- Job: the intermediate reduction gear in the wheel and mop drives of a floor robot. Two follow each other in every drive, and the same piece must fit both places.
- Turns on a fixed 2 mm steel pin between two boss faces, at z = 0 and z = 8.3 mm.
- Driven by a 12-tooth pinion, module 0.6, profile shift +0.3, 18 mm away. It covers z 3.8 to 8.1 in both places.
- Drives a gear with shift -0.3: 48 teeth at 18 mm, or 40 teeth at 15.6 mm. That gear lies at z 0.2 to 4.7 or 1.4 to 4.4, and must be cleared above.
- Radial room: 15.5 mm.
- Worst load: 45 N at the driven gear's teeth, at stall. Up to 2,400 rpm, greased, indoors.
- 2.4 million a year.

The centre distances settle the teeth. At module 0.6, 18 mm means 60 teeth in all, so the large wheel has 48 and the small one 12. Twelve teeth would be undercut; a shift of +0.3 avoids that, and -0.3 on the large wheel keeps the centres standard.

I mould it in acetal, which runs on a steel pin with little wear. The bore is 2.15 mm. The pinion is 4.8 mm long and the wheel above it 3 mm, 7.8 mm in all, so the wheel clears the driven gear in either place and 0.5 mm of end play is left.

At stall, 45 N on 4.5 mm of face with a form factor of about 0.3 gives 56 MPa. That is close to acetal's yield, so stall must stay short.

A recess 1.2 mm deep leaves a 1.8 mm web, near the rim's thickness, so the wheel shrinks evenly. It also gives the gate's stub a place below the face.

CAD program (build123d, mm):

```python
"""Cluster gear."""

import math
from build123d import *

def step(start, length, angle):
    return start[0] + length * math.cos(math.radians(angle)), start[1] + length * math.sin(math.radians(angle))


DRAFT = 1
MODULE, SHIFT, BACKLASH = 0.6, 0.3, 0.12
PINION_T = 12
CLUSTER_T = 48
FACE = 3
CLUSTER_L = 7.8
WEB_RECESS = 1.2
GEAR_PIN = 2


def disc(d, x=0, y=0):
    with BuildSketch() as sketch:
        with Locations((x, y)):
            Circle(d / 2)
    return sketch.sketch


def gear(teeth, shift):
    """Involute teeth of 20 degrees, the first on +x."""
    pitch, pressure = MODULE * teeth / 2, math.radians(20)
    base, tip, root = pitch * math.cos(pressure), pitch + MODULE * (1 + shift), pitch - MODULE * (1.25 - shift)
    thickness = MODULE * (math.pi / 2 + 2 * shift * math.tan(pressure)) - BACKLASH / 2
    involute = lambda angle: math.tan(angle) - angle
    half = lambda r: math.degrees(thickness / 2 / pitch + involute(pressure) - involute(math.acos(min(base / r, 1))))
    radii = [root, pitch, tip] if base < root + 0.2 else [base, (base + 2 * pitch + tip) / 4, tip]
    edges = []
    for k in range(teeth):
        at = lambda r, side, tooth=k: step((0, 0), r, 360 * tooth / teeth + side * half(r))
        for side in (-1, 1):
            edges.append(Edge.make_three_point_arc(*(at(r, side) for r in radii)))
            if radii[0] > root:
                edges.append(Edge.make_line(at(root, side), at(base, side)))
        edges += [Edge.make_line(at(tip, -1), at(tip, 1)), Edge.make_line(at(root, 1), at(root, -1, k + 1))]
    return Face(Wire(edges))


def prism(sketch, start, end, taper=DRAFT, on=Plane.XY):
    """The sketch drawn from one height to another, narrowing on its way by the taper."""
    way, solids = Vector(0, 0, math.copysign(1, end - start)), []
    for face in sketch.faces():
        solid = Solid.extrude(face.moved(Pos(0, 0, start)), way * abs(end - start))
        if taper:
            sides = [f for f in solid.faces() if abs(f.normal_at().Z) < 0.5]
            solid = solid.draft(sides, Plane((0, 0, start), z_dir=way), taper)
        solids.append(solid.moved(on.location))
    return solids[0] if len(solids) == 1 else Compound(solids)


def pad(sketch, start, end, taper=DRAFT, on=Plane.XY):
    add(prism(sketch, start, end, taper, on))


def pocket(sketch, start, end, taper=DRAFT, on=Plane.XY):
    add(prism(sketch, start, end, taper, on), mode=Mode.SUBTRACT)


pinion_teeth = PINION_T

with BuildPart() as wheel:
    pad(gear(CLUSTER_T, -SHIFT), CLUSTER_L - FACE, CLUSTER_L, 0)
    pocket(disc(24) - disc(6.5), CLUSTER_L, CLUSTER_L - WEB_RECESS, 5)
    pad(gear(pinion_teeth, SHIFT), 0, CLUSTER_L - FACE, 0)
    if pinion_teeth > PINION_T:
        pocket(disc(8.6) - disc(5), 0, CLUSTER_L - FACE, 2)
    pocket(disc(GEAR_PIN + 0.15), 0, CLUSTER_L, 0)

result = wheel.part
```
